- Holds the motor end of a ball screw and acts as the carriage's end stop. 1,500 a year.
- Coordinates: x from the block's motor-side face, y from the centre, z from the underside of the base it stands on.
- Bearing: 8 x 22 x 7 mm angular contact, axis at z 28.8, flush with the carriage-side face at x 12. Its outer ring is pushed toward the motor by 390 N, and by 1,460 N when the motor stalls at the far end.
- Base: a pocket with its floor at z 7.8, 12.1 mm long, with a wall on the motor side. Rails of 8 mm diameter at y ±15.5, z 19, run past on both sides; their inner flanks are 23.0 mm apart.
- Two M5 screws come up through the pocket floor at x 7.5, y ±7, and reach 7.5 mm above it.
- A coupling turns 2.5 mm in front of x 0.
- Tooling passes overhead at z 47.

Thrust acts 21 mm above the pocket floor, so the block wants to tip toward the motor. Its foot goes down between the rails and bears on the pocket's wall, leaving the screws only the tipping: 1,460 N x 21 mm / 7.5 mm = 4.1 kN, or about 2 kN for each M5.

I mill it from 6061-T6 bar. The 12 mm thickness is the 7 mm bearing plus a 5 mm shoulder on the motor side, where the thrust arrives. An 18 mm hole through the shoulder leaves 2 mm of support round the outer ring and keeps clear of the turning inner one.

The foot is 22.92 mm wide, so the rails' flanks centre it. Slots over the rails leave 0.14 mm above them, which makes sure the block stands on its foot. The top is at 41.8 mm, 2 mm above the bearing and 5.2 mm below the tooling. The seat and threads are masked when it is anodised.

The model, in FreeCAD:

```python
"""Fixed block."""

import FreeCAD as App
import Part
from FreeCAD import Vector

AXIS_Z = 28.8
EDGE = 0.3  # chamfer on machined edges
M5 = 5
PITCH = {M5: 0.8}
RUN_OUT = 1.3  # a tap drill goes so far past the thread
BLOCK_H, BLOCK_CORNER, SADDLE_GAP = 41.8, 2.5, 0.1
FIXED_T = 12
POCKET_Z = 7.8
BLOCK_SCREW_X = 7.5
BLOCK_SCREW_Y = 7
BLOCK_TAP = 8.7
BEARING_D = 22
BEARING_W = 7
SHOULDER_HOLE = 18
BASE_W = 40
RAIL_D, RAIL_Y, RAIL_Z = 8, 15.5, 19
FLANK_GAP = 0.04
SIDES = (-1, 1)


def tapped(size, depth, point):
    return [
        Part.makeCylinder(size / 2, depth, point),
        Part.makeCylinder((size - PITCH[size]) / 2, depth + RUN_OUT, point),
    ]


def saddle_outline(foot):
    """A block that straddles the rails, with a tongue that fits between them."""
    radius = RAIL_D / 2 + FLANK_GAP
    inner, outer = RAIL_Y - radius, RAIL_Y + radius
    side = BASE_W / 2
    z = RAIL_Z + SADDLE_GAP
    tongue = Part.makePolygon([
        Vector(0, -inner, z),
        Vector(0, -inner, foot),
        Vector(0, inner, foot),
        Vector(0, inner, z),
    ])
    right = Part.Arc(Vector(0, inner, z), Vector(0, RAIL_Y, z + radius), Vector(0, outer, z))
    body = Part.makePolygon([
        Vector(0, outer, z),
        Vector(0, side, z),
        Vector(0, side, BLOCK_H),
        Vector(0, -side, BLOCK_H),
        Vector(0, -side, z),
        Vector(0, -outer, z),
    ])
    left = Part.Arc(Vector(0, -outer, z), Vector(0, -RAIL_Y, z + radius), Vector(0, -inner, z))
    return Part.Face(Part.Wire(tongue.Edges + [right.toShape()] + body.Edges + [left.toShape()]))


block = Part.makeBox(FIXED_T, BASE_W, BLOCK_H, Vector(0, -BASE_W / 2, 0))
top_corners = [
    e for e in block.Edges
    if abs(e.CenterOfMass.x - FIXED_T / 2) < 0.01 and e.CenterOfMass.z > BLOCK_H / 2
]
block = block.makeFillet(BLOCK_CORNER, top_corners)
end_edges = [e for e in block.Edges if abs(e.CenterOfMass.x - FIXED_T / 2) > FIXED_T / 4]
block = block.makeChamfer(EDGE, end_edges)
block = block.common(saddle_outline(POCKET_Z).extrude(Vector(FIXED_T, 0, 0)))

x_dir = Vector(1, 0, 0)
holes = [
    Part.makeCylinder(SHOULDER_HOLE / 2, FIXED_T, Vector(0, 0, AXIS_Z), x_dir),
    Part.makeCylinder(BEARING_D / 2, BEARING_W, Vector(FIXED_T - BEARING_W, 0, AXIS_Z), x_dir),
]
for side in SIDES:
    holes += tapped(M5, BLOCK_TAP, Vector(BLOCK_SCREW_X, side * BLOCK_SCREW_Y, POCKET_Z))
block = block.cut(holes)

result = block.removeSplitter()
Part.show(result)
```
